An ROV plugs hydraulic stabs into a box on the side of a subsea tool. This is the box's front.

- The box measures 490 × 374.7 mm outside. Its side frames have M6 threads at x = ±238.7 and z = −150, 0 and +150 mm from the centre.
- It holds three stab receptacles in a row: body 78 mm, flange 112 mm, three M6 × 16 screws on a 96 mm circle, flange 8 mm thick. The stabs' handles are 105 mm wide and need space for a gripper.
- It holds one pressure gauge: case 100 mm, with a guard 168 mm square on four M8 screws at 140 mm pitch. The screws reach 9.2 mm past the guard's spacers.
- The ROV may push with 2.2 kN.
- The front must come off for access to the hoses.
- Four a year.

Everything is reached from the front, so the screws of receptacles and gauge go into threads in the plate. The gauge's M8 screws reach 9.2 mm, and a 9.5 mm plate gives them all of it without tips standing out behind.

The receptacles sit 158 mm apart, which leaves 53 mm between handles for the gripper. Their row is 77 mm below the centre. The gauge is above, at x = 80 and 93 mm up, with 30 mm between its guard and the flanges.

With 2.2 kN in the middle of a 477 mm span, the section through the central 80 mm hole sees about 59 MPa.

S355 sheet is laser cut to 502.7 × 374.7 mm, then drilled and tapped. Six clearance holes take the screws to the frames, so the face stays removable.

The model, in CadQuery:

```python
"""Panel face. The origin is the middle of its outer face; y is the brief's z (up), x runs to the left as seen from the front, and z into the box."""

import math
import cadquery as cq

SIDES = (-1, 1)
T6 = 6.35
T10 = 9.53
T13 = 12.7
T38 = 38.1
CLEAR = {6: 6.6, 8: 9, 10: 11, 12: 13.5, 16: 17.5, 20: 22, 24: 25}
WEB_H = 330.2
BEAM_Z = 940
FLANGE_T = T38
BEAM_H = WEB_H + 2 * FLANGE_T
BEAM_TOP = BEAM_Z + BEAM_H
PANEL_Y = (660, 1150)
PANEL_FLOOR, PANEL_ROOF = BEAM_Z + FLANGE_T, BEAM_TOP
PANEL_H, PANEL_LENGTH = PANEL_ROOF - PANEL_FLOOR - T6, PANEL_Y[1] - PANEL_Y[0]
PANEL_SCREW_Z = (-150, 0, 150)
PANEL_STABS, PANEL_GAUGE = [(k * 158, -77) for k in (-1, 0, 1)], (80, 93)
RECEPTACLE_PCD = 96
RECEPTACLE_HOLE = 80
GAUGE_HOLE = 102
GUARD_PITCH = 140


def polar(r, angle, centre=(0, 0)):
    return centre[0] + r * math.cos(math.radians(angle)), centre[1] + r * math.sin(math.radians(angle))


def ring(pcd, count, start=90, centre=(0, 0)):
    return [polar(pcd / 2, start + 360 * k / count, centre) for k in range(count)]


def square(pitch, centre=(0, 0)):
    return [(centre[0] + i * pitch / 2, centre[1] + k * pitch / 2) for i in SIDES for k in SIDES]


PANEL_SCREWS = [(k * (PANEL_LENGTH - T13) / 2, z) for k in SIDES for z in PANEL_SCREW_Z]

result = (
    cq.Workplane("XY")
    .box(PANEL_LENGTH + 2 * T6, PANEL_H + 2 * T6, T10, centered=(True, True, False))
    .edges("|Z")
    .fillet(T6)
    .faces(">Z")
    .workplane(origin=(0, 0, 0))
    .pushPoints(PANEL_SCREWS)
    .hole(CLEAR[6])
    .pushPoints(PANEL_STABS)
    .hole(RECEPTACLE_HOLE)
    .pushPoints([p for centre in PANEL_STABS for p in ring(RECEPTACLE_PCD, 3, centre=centre)])
    .hole(6)
    .pushPoints([PANEL_GAUGE])
    .hole(GAUGE_HOLE)
    .pushPoints(square(GUARD_PITCH, PANEL_GAUGE))
    .hole(8)
)
```
